Design the frame of a prosthetic hand's palm, ten a year, for a dry laboratory. The glove over it is 104 mm wide inside. Datum: middle of the wrist face; x forward, y toward the little finger, z up, in mm.

- Mount: four M4 threads, 30 square, at x = 0. Two screw heads, 7.6 across and 2.2 high, stand out of its plate into the frame at y = 0, z = ±7.
- Three servos, 50 × 32, shafts down, 11.5 ahead of the case's rear end, at (28.4, −24), (81.2, ±24); backs at z = 29.5, 36, 36, each with a 44 × 20 × 3 hump. M2 threads 6 and 30 ahead of the shaft, at ±13.5.
- Finger tenons, 14 × 10, 10 to 23 (M3 on top at 18.8) behind knuckles at (146, −37.5), (150, −12.5), (149, 12.5), (149, 37.5), z = 4.5; fanned −2, 0, 2, 4°, drooping 6°. A 0.6 line passes 7.5 below each knuckle; a servo pulls 79 N.
- Board: M2 at (19.5, 5.5), (19.5, 36.5), (62.5, 36.5), (62.5, 13.5), z = 26.
- 19 mm switch: (58, 50, 5.5).
- Two leads clamped near (22.5, 19.5, −2.5).
- Cover: below z = −8, held by four M3 at x = 24 and 100, y = ±44.5.

The wearer leans with 100 N, down or sideways, at x = 72.

Slanted sockets, inner posts and angled line holes would need a mould with many slides. At ten a year I print the frame in sintered PA12.

It is a tray with 2.5 mm walls, 100 mm wide and open at the cover. The front is left solid for the four sockets. These have 0.5 mm of play, and one M3 draws each tenon against the roof. Each line gets a 2.2 mm hole for a steel liner.

Leaning gives 100 × 72 = 7,200 N mm at the wrist, about 100 N in each upper M4. The threads are brass inserts in a 41 mm square block, and two 6 mm ribs spread from it to 90 mm width along the rear wall. Six slots between the ribs let out the servos' heat.

Each servo hangs from four screws through the back, its hump in a window. A wall 0.3 mm ahead of the case takes a hard pull. The switch's nut seat is open toward the rim, so that the nut can slide in.

CAD program (CadQuery, mm):

```python
"""Palm chassis. The brief's datum, the middle of the wrist face, lies at (88, 0, 116) here; the axes point the same way."""

import math
import cadquery as cq

FINGERS = {"index": ((234, -37.5), -2, "standard"), "middle": ((238, -12.5), 0, "long"), "ring": ((237, 12.5), 2, "standard"), "little": ((237, 37.5), 4, "short")}
KNUCKLE_Z = 120.5
ROOT_TILT = 6  # the open finger leans this far toward the palm
KNUCKLE_ARM = 7.5
LINER_D, LINER_WALL, LINER_HOLE, FLARE_R, FLARE = 2, 0.25, 2.2, 0.7, 90
NOSE_W = 18
TENON_W, TENON_H, TENON_FROM, TENON_TO, TENON_PLAY = 14, 10, 10, 23, 0.5
ANCHOR_SCREW_X, SOCKET_ROOF = 18.8, 8
ANCHOR_WELL = 6.4  # the well for the screw's head is a slot, open toward the finger
PALM_W, PALM_R, WALL = 100, 11, 2.5
PALM_LOW, PALM_SPLIT = 99.5, 108
PALM_BACK = [(100, 148.5), (138, 148.5), (154, 155), (208, 155), (224, 138)]  # x, height of the back
PALM_FRONT = [(215, PALM_LOW), (218, 110), (221, 112), (221, 126), PALM_BACK[-1]]  # cut back for the closing fingers
ROOM_END = 208
WRIST_X, WRIST_W, WRIST_R, WRIST_Z, WRIST_SQUARE = 88, 41, 5.5, 116, 30  # four M4 on a 30 mm square
WRIST_RIB, WRIST_RIB_W = 6, 90  # two ribs lead the wrist's load to the side walls
VENTS_Y, VENT_Z, VENT = (27, 33, 39), 122, (3, 14)  # the servos' heat leaves through the rear wall and the open cuff
COVER_SCREWS = [(x, y) for x in (112, 188) for y in (-44.5, 44.5)]
CHANNEL_Z = 111.5
CHANNEL_Y = {"index": -36.5, "middle": -8.5, "ring": 12.5, "little": 33.5}
PALM_LINER_L, PALM_LINER_SUNK, LINER_BOSS_D, LINER_RECESS_W = 15, 0.3, 5, 7
RIM_NOTCH_W, RIM_NOTCH_H = 3.2, 3  # the recess for each liner's outer rim opens into the finger's socket
LEAD_CLAMP_AT, LEAD_CLAMP_SIZE, LEAD_CLAMP_LEAN, LEAD_SQUEEZE = (110.5, 19.5, 113.5), (8, 19, 4), 15, 0.15
LEADS = {"adapter": (-5.5, 2), "supply": (5.5, 3.5)}  # the supply's is a coaxial DC lead, UL 1185, 18 AWG
SWITCH_AT = (146, PALM_W / 2, 121.5)
SWITCH_D = 19
SWITCH_SEAT, SWITCH_SEAT_MOUTH = 29, 24  # spot face for its nut, 25.4 across the corners, open toward the rim
INSERTS = {2: (3, 3, 2.4), 3: (4, 5, 3.4), 4: (5, 6, 4.5)}
LEAD_IN = 0.3
SERVO_L = 50
SERVO_H = 35
SERVO_HEAD = 11.5
HORN_RISE = 2
SERVO_HUMP = (44, 20, 3)
SERVO_PLAY, SERVO_WEB, SERVO_WEB_Z = 0.3, 2.2, 119  # under a hard pull each case butts on the wall in front of it
SERVO_X = ROOM_END - SERVO_PLAY - SERVO_L + SERVO_HEAD
SERVOS = {"thumb": (SERVO_X - 2 * SERVO_PLAY - SERVO_WEB - SERVO_L, -24, 145.5), "index": (SERVO_X, -24, 152), "fingers": (SERVO_X, 24, 152)}
SERVO_HOLES = [(x, y) for x in (-6, -30) for y in (-13.5, 13.5)]
SERVO_SEAT = 2  # wall under the head of a servo screw
HORN_D = 22
HUB_AT = (127, 21, 142)
HUB_HOLES = [(-19.5, 15.5), (-19.5, -15.5), (23.5, -15.5), (23.5, 7.5)]


def pos(x, y, z):
    return cq.Location(cq.Vector(x, y, z))


OVER = cq.Location((0, 0, 0), (1, 0, 0), 180)


def point(frame, *at):
    return cq.Vector(*(frame * pos(*at)).toTuple()[0])


def toward(a, b):
    """A frame at a whose x points to b."""
    return cq.Plane(a, b - a, (b - a).cross(cq.Vector(0, 1, 0))).location


def span(x, y, z):
    """A block between the given limits."""
    return cq.Solid.makeBox(x[1] - x[0], y[1] - y[0], z[1] - z[0], cq.Vector(x[0], y[0], z[0]))


def rod(a, b, d):
    a, b = cq.Vector(*a), cq.Vector(*b)
    return cq.Solid.makeCylinder(d / 2, (b - a).Length, a, b - a)


def rounded(w, h, r, x=0, y=0, z=0):
    """A rectangle with round corners, its middle at the given point."""
    return cq.Sketch().rect(w, h).vertices().fillet(r).moved(pos(x, y, z))


def insert_hole(thread, spare=1.5):
    """The hole for a heat-set insert, downward from z = 0, with a chamfer at its mouth."""
    d, length, _ = INSERTS[thread]
    depth = length + spare
    return (
        cq.Workplane("XZ")
        .polyline([(0, 0), (d / 2 + LEAD_IN, 0), (d / 2, -LEAD_IN), (d / 2, -depth), (0, -depth)])
        .close()
        .revolve(360, (0, 0, 0), (0, 1, 0))
        .val()
    )


KNUCKLE = {
    f: pos(*at, KNUCKLE_Z) * cq.Location((0, 0, 0), (0, 0, 1), fan) * cq.Location((0, 0, 0), (0, 1, 0), ROOT_TILT)
    for f, (at, fan, _) in FINGERS.items()
}
HORN = {s: pos(x, y, z - SERVO_H - HORN_RISE) * cq.Location((0, 0, 0), (0, 1, 0), 180) for s, (x, y, z) in SERVOS.items()}
HUB = pos(*HUB_AT) * OVER
SWITCH = pos(*SWITCH_AT) * cq.Location((0, 0, 0), (1, 0, 0), -90)
LEAD_CLAMP = pos(*LEAD_CLAMP_AT) * cq.Location((0, 0, 0), (0, 1, 0), 90 + LEAD_CLAMP_LEAN)
WRIST_HOLES = [(y, WRIST_Z + z) for y in (-WRIST_SQUARE / 2, WRIST_SQUARE / 2) for z in (-WRIST_SQUARE / 2, WRIST_SQUARE / 2)]


def channel(finger):
    """A palm liner's frame, at its inner end; its outer end lies in the knuckle's face."""
    inner, outer = cq.Vector(ROOM_END, CHANNEL_Y[finger], CHANNEL_Z), point(KNUCKLE[finger], -TENON_FROM, 0, -KNUCKLE_ARM)
    return toward(inner, outer) * pos((outer - inner).Length - PALM_LINER_SUNK - PALM_LINER_L, 0, 0)


def trumpet(bore, radius, arc, rim):
    """The rounded mouth of a hole that runs along +x, open behind x = 0, with so much room round its rim."""
    depth = radius * math.sin(math.radians(arc))

    def bell(angle):
        a = math.radians(angle)
        return depth - radius * math.sin(a), bore / 2 + radius * (1 - math.cos(a))

    edge = bell(arc)[1] + rim
    return (
        cq.Workplane("XY")
        .moveTo(depth, bore / 2)
        .threePointArc(bell(arc / 2), bell(arc))
        .lineTo(0, edge)
        .lineTo(-5, edge)
        .lineTo(-5, 0)
        .lineTo(depth, 0)
        .close()
        .revolve(360, (0, 0, 0), (1, 0, 0))
        .val()
    )


def liner_seat(length):
    """The hole for a liner; the flares bear on its two mouths."""
    mouth = trumpet(LINER_HOLE, FLARE_R - (LINER_WALL + LINER_HOLE - LINER_D) / 2, FLARE, rim=0.15).moved(pos(LINER_WALL, 0, 0))
    far_end = pos(length, 0, 0) * cq.Location((0, 0, 0), (0, 0, 1), 180)
    return cq.Workplane(obj=rod((0, 0, 0), (length, 0, 0), LINER_HOLE)).union(mouth).union(mouth.moved(far_end)).val()


def palm_body(inset=0.0):
    """The palm's outside, or with an inset the room in it."""
    stations = list(PALM_BACK)
    if inset:
        stations = [(stations[0][0] + inset, stations[0][1]), *stations[1:3], (ROOM_END, stations[3][1])]
    sections = [
        rounded(PALM_W - 2 * inset, top - PALM_LOW - 2 * inset, PALM_R - inset, 0, (PALM_LOW + top) / 2, x)
        for x, top in stations
    ]
    palm = cq.Workplane("YZ").placeSketch(*sections).loft(ruled=True)
    if not inset:
        front = (
            cq.Workplane("XZ")
            .polyline([(PALM_FRONT[0][0], 0), (240, 0), (240, PALM_FRONT[-1][1]), *PALM_FRONT[::-1]])
            .close()
            .extrude(PALM_W, both=True)
        )
        palm = palm.cut(front)
    return palm


def servo_screw_seats(name):
    return [HORN[name] * pos(x, y, -HORN_RISE - SERVO_H - SERVO_SEAT) * OVER for x, y in SERVO_HOLES]


def lead_grooves():
    return [rod((-LEAD_CLAMP_SIZE[0] / 2, y, 0), (LEAD_CLAMP_SIZE[0] / 2, y, 0), d * (1 - LEAD_SQUEEZE)) for y, d in LEADS.values()]


rear, mid_wall = PALM_BACK[0][0], palm_body(WALL / 2)
chassis = palm_body().cut(palm_body(WALL)).cut(span((0, 300), (-PALM_W, PALM_W), (0, PALM_SPLIT)))

# Wrist block, hollow between its four inserts
wrist = cq.Workplane("YZ", origin=(WRIST_X, 0, WRIST_Z))
chassis = chassis.union(wrist.placeSketch(rounded(WRIST_W, WRIST_W, WRIST_R)).extrude(rear - WRIST_X))
for z in (PALM_SPLIT, WRIST_Z + WRIST_W / 2 - WRIST_RIB):
    rib = (
        cq.Workplane("XY", origin=(0, 0, z))
        .polyline([(WRIST_X, -WRIST_W / 2), (rear, -WRIST_RIB_W / 2), (rear, WRIST_RIB_W / 2), (WRIST_X, WRIST_W / 2)])
        .close()
        .extrude(WRIST_RIB)
    )
    chassis = chassis.union(rib)
chassis = chassis.cut(wrist.circle(13).extrude(rear - WRIST_X - 1))
for y, z in WRIST_HOLES:
    chassis = chassis.cut(insert_hole(4).moved(pos(WRIST_X, y, z) * cq.Location((0, 0, 0), (0, 1, 0), -90)))
vents = (
    cq.Workplane("YZ", origin=(rear, 0, 0))
    .pushPoints([(side * y, VENT_Z) for y in VENTS_Y for side in (-1, 1)])
    .slot2D(VENT[1], VENT[0], 90)
    .extrude(WALL)
)
chassis = chassis.cut(vents)

# Fixed jaw of the lead clamp
clamp_l, clamp_w = LEAD_CLAMP_SIZE[:2]
jaw = span((-clamp_l / 2, clamp_l / 2), (-clamp_w / 2, clamp_w / 2), (-12, 0))
chassis = chassis.union(mid_wall.intersect(jaw.moved(LEAD_CLAMP)))
for room in (insert_hole(3), *lead_grooves()):
    chassis = chassis.cut(room.moved(LEAD_CLAMP))

# Posts for the cover's screws
chassis = chassis.union(cq.Workplane("XY", origin=(0, 0, PALM_SPLIT)).pushPoints(COVER_SCREWS).circle(4).extrude(35))
for x, y in COVER_SCREWS:
    chassis = chassis.cut(insert_hole(3).moved(pos(x, y, PALM_SPLIT) * OVER))

# Servo seats, screwed through the back, and a window for each case's hump
for name in SERVOS:
    for seat in servo_screw_seats(name):
        chassis = (
            chassis.union(mid_wall.intersect(rod((0, 0, -SERVO_SEAT), (0, 0, 9), 7).moved(seat)))
            .cut(rod((0, 0, -SERVO_SEAT - 1), (0, 0, 0), INSERTS[2][2]).moved(seat))
            .cut(rod((0, 0, 0), (0, 0, 9), 4.6).moved(seat))
        )
    hump = rounded(SERVO_HUMP[0] + 2 * SERVO_PLAY, SERVO_HUMP[1] + 2 * SERVO_PLAY, 3 + SERVO_PLAY, SERVO_HEAD - SERVO_L / 2)
    case_top = cq.Workplane(cq.Plane(HORN[name] * pos(0, 0, -HORN_RISE - SERVO_H)))
    chassis = chassis.cut(case_top.placeSketch(hump).extrude(-12))
web = SERVO_X - SERVO_HEAD - SERVO_PLAY
chassis = chassis.union(
    mid_wall.intersect(span((web - SERVO_WEB, web), (-PALM_W, SERVOS["index"][1] + HORN_D / 2), (SERVO_WEB_Z, 199)))
)

# Posts of the hub board
for x, y in HUB_HOLES:
    chassis = chassis.union(mid_wall.intersect(rod((x, y, 0), (x, y, -15), 6.4).moved(HUB)))
    chassis = chassis.cut(insert_hole(2).moved(HUB * pos(x, y, 0)))

chassis = chassis.cut(rod((0, 0, 1), (0, 0, -WALL - 1), SWITCH_D + 0.3).moved(SWITCH))
switch_seat = (
    cq.Workplane(cq.Plane(SWITCH * pos(0, 0, -WALL)))
    .circle(SWITCH_SEAT / 2)
    .extrude(-4)
    .moveTo(0, SWITCH_SEAT / 2)
    .rect(SWITCH_SEAT_MOUTH, SWITCH_SEAT)
    .extrude(-4)
)
chassis = chassis.cut(switch_seat)

# Knuckles: socket, screw and tendon channel of each finger
into_palm = cq.Plane((-TENON_FROM, 0, 0), (0, -1, 0), (-1, 0, 0)).location
for finger, knuckle in KNUCKLE.items():
    face = cq.Workplane(cq.Plane(knuckle * into_palm))
    chassis = chassis.union(face.placeSketch(rounded(NOSE_W + 2, 18.6, 3, 0, -0.4)).extrude(10))
    liner = channel(finger)
    chassis = chassis.union(rod((1, 0, 0), (PALM_LINER_L - 1, 0, 0), LINER_BOSS_D).moved(liner))
    # the screw draws the tenon against the roof
    socket = rounded(TENON_W + TENON_PLAY, TENON_H + TENON_PLAY, 1, 0, -TENON_PLAY / 2)
    chassis = chassis.cut(face.placeSketch(socket).extrude(TENON_TO - TENON_FROM + 0.4))
    mouth = rounded(TENON_W + TENON_PLAY + 0.8, TENON_H + TENON_PLAY + 0.8, 1.4, 0, -TENON_PLAY / 2)
    chassis = chassis.cut(face.placeSketch(mouth).extrude(0.5, taper=45))
    screw = knuckle * pos(-ANCHOR_SCREW_X, 0, SOCKET_ROOF)
    chassis = chassis.cut(rod((0, 0, -4), (0, 0, 0), INSERTS[3][2]).moved(screw))
    well = (
        cq.Workplane(cq.Plane(screw))
        .moveTo(ANCHOR_SCREW_X / 2, 0)
        .slot2D(ANCHOR_SCREW_X + ANCHOR_WELL, ANCHOR_WELL)
        .extrude(30)
    )
    chassis = chassis.cut(well)
    chassis = chassis.cut(liner_seat(PALM_LINER_L).moved(liner))
    rim_notch = span((-LINER_WALL, 2), (-RIM_NOTCH_W / 2, RIM_NOTCH_W / 2), (0, RIM_NOTCH_H))
    chassis = chassis.cut(rim_notch.moved(liner * pos(PALM_LINER_L, 0, 0)))
    recess = span((-8, 0), (-LINER_RECESS_W / 2, LINER_RECESS_W / 2), (-8, 2))  # the tendon comes to it aslant
    chassis = chassis.cut(recess.moved(liner))

result = chassis
```
